The short-circuit release of a small breaker needs an iron path that leads the coil's flux, some 1,200 ampere-turns at trip, round from one end of its core to the other, and that also carries the coil. The coil with its end washers is 17.4 mm tall and 11.8 mm across and is slid in from the front; a 7.6 mm plastic tube leaves it at the top, and at the bottom a 5.5 mm fixed core ends in a 3.5 mm spigot that is staked. Measured from the coil's axis, a flat steel runner, to which this part is joined, stands 7.8 mm behind, and the coil's two leads run forward 4.55 mm to either side; a trip lever moves 2.2 mm below the coil stack, a wall lies 2.1 mm above it, the case's slots take a width of 11.1 mm, and 1,000,000 a year are needed.

A coil that enters from the front, with a weld face behind, asks for a U open to the front. DC01 is magnetically soft, cheap and easy to weld, and a press stamps and bends it in one run. It is copper-plated against rust.

The strip is 11 mm wide and 1.2 mm thick, a flux path of 13.2 mm². A thicker leg would eat into the space below, where the staked spigot and the lever also need room; this one leaves 1.0 mm. The legs are 17.5 mm apart inside, so the coil stack has 0.1 mm of play.

The two holes differ. The upper, 7.7 mm, lets the tube through and leaves 1.65 mm of steel on each side. The lower, 3.6 mm, takes only the spigot, so the core's shoulder rests on a ring about 1 mm wide and can be staked hard against it.

The front corners of both legs are cut off by 3 mm, which takes live steel away from the coil's leads.

CAD program (build123d, mm):

```python
"""Yoke, in side view: the front is toward -X, Y is up and Z runs across. The coil's axis stands at X = COIL_X, not at the origin."""

from build123d import *

PLAY = 0.1
STRIP_T = 1.2
STEEL_R = 0.6
YOKE_PATH, YOKE_W, YOKE_CORNER = [(-34.5, 6.6), (-21.6, 6.6), (-21.6, -12.1), (-34.5, -12.1)], 11, 3
YOKE_LOW, YOKE_HIGH = YOKE_PATH[-1][1] + STRIP_T / 2, YOKE_PATH[0][1] - STRIP_T / 2
COIL_X = -28.8
TUBE_D = 7.6
SPIGOT_D = 3.5
CUT = Mode.SUBTRACT


def band(path, thickness, radius):
    """The section of a strip bent along a centre line, with that inside radius."""
    with BuildSketch() as sketch:
        with BuildLine():
            FilletPolyline(*path, radius=radius + thickness / 2)
        trace(line_width=thickness)
    return sketch.face()


def strip(path, thickness, radius, width):
    with BuildPart() as piece:
        extrude(band(path, thickness, radius), width / 2, both=True)
    return piece.part


with BuildPart() as yoke:
    add(strip(YOKE_PATH, STRIP_T, STEEL_R, YOKE_W))
    chamfer(yoke.edges().filter_by(Axis.Y).group_by(Axis.X)[0], YOKE_CORNER)  # clears the coil's leads
    for y, d in ((YOKE_HIGH, TUBE_D), (YOKE_LOW, SPIGOT_D)):
        with Locations((COIL_X, y, 0)):
            Cylinder((d + PLAY) / 2, 3 * STRIP_T, rotation=(90, 0, 0), mode=CUT)

result = yoke.part
```
